A toy block senses a hand above it by infrared light: one lamp shines up, and one receiver looks up beside it. This part holds both and keeps the lamp's light from reaching the receiver directly.

Heights are from the board's top face.
- Both optical parts are 3 across and 5.2 long with a domed end. Each has two legs 0.4 thick, 2.54 apart in x, soldered into the board. Their centres are at y = ±2.9.
- The deck above lies from 9.5 to 10.9. Its slot is 7.2 wide in x and 13 long in y.
- A panel 0.15 thick is glued on the deck last, so its top is at 11.05. Its opening is two circles of 6.3 at y = ±2.9, joined by a strip 3.15 wide in x.
- Nothing may stand above the block's rim, at 11.7.
- The part must not come loose.
- Fingers touch its top. Soldering is close by.
- Quantity: 50,000 a year.

Nylon coloured with carbon black stops the infrared light, which some black dyes let through, and stands the heat of soldering next to it. The part is moulded as two joined cylinders, 6.2 across at the top and 11.05 high, so it passes through the deck's slot and, with 0.05 to spare on each side, the panel's opening. It ends flush with the panel, below the rim.

Each optical part drops into a bore of 4.2 and rests on a seat 5.1 above the board. Its dome then ends 0.75 below the top, out of reach of a flat finger. Between the bores stands a wall 1.6 thick at the top, so the lamp has no straight path to the receiver.

Below each seat a slot lets the two legs through. Once these are soldered, the lamp and the receiver trap the holder against the board, and it needs no clip or glue.

The mould's pins meet at the seats. The bores narrow downward and the slots upward, so both halves draw.

CAD program (CadQuery, mm):

```python
"""Optics holder. Stands on the board and keeps the emitter's light from the receiver."""

import math
import cadquery as cq

DRAFT = 0.7
SLOPE = math.tan(math.radians(DRAFT))
RIB = 1.2
DECK = (17.8, 19.2)
PANEL_T = 0.15
BOARD_Z, BOARD_T = 7.5, 0.8
BOARD_TOP = BOARD_Z + BOARD_T
OPTIC_PITCH = 5.8
OPTIC_LEGS = 2.54
OPTIC_Z = 13.4
OPTIC_BORE = 4.2
HOLDER_D = 6.2


def optics_outline(d):
    """Two circles of diameter d, joined by a web half as wide."""
    x = d / 4
    y = OPTIC_PITCH / 2 - math.sqrt((d / 2) ** 2 - x**2)
    end = OPTIC_PITCH / 2 + d / 2
    return (
        cq.Workplane("XY")
        .moveTo(x, -y)
        .lineTo(x, y)
        .threePointArc((0, end), (-x, y))
        .lineTo(-x, -y)
        .threePointArc((0, -end), (x, -y))
        .close()
    )


OPTIC_PLACES = [(0, side * OPTIC_PITCH / 2) for side in (1, -1)]

high, seat = DECK[1] + PANEL_T - BOARD_TOP, OPTIC_Z - BOARD_TOP

holder = optics_outline(HOLDER_D + 2 * high * SLOPE).extrude(high, taper=DRAFT)

# the bores grow downward from the top
bores = (
    cq.Workplane(cq.Plane((0, 0, high), (1, 0, 0), (0, 0, -1)))
    .pushPoints(OPTIC_PLACES)
    .circle(OPTIC_BORE / 2)
    .extrude(high - seat, taper=DRAFT)
)

# for the legs
slots = (
    cq.Workplane("XY")
    .pushPoints(OPTIC_PLACES)
    .slot2D(OPTIC_LEGS + RIB, RIB)
    .extrude(seat, taper=DRAFT)
)

result = holder.cut(bores).cut(slots)
```
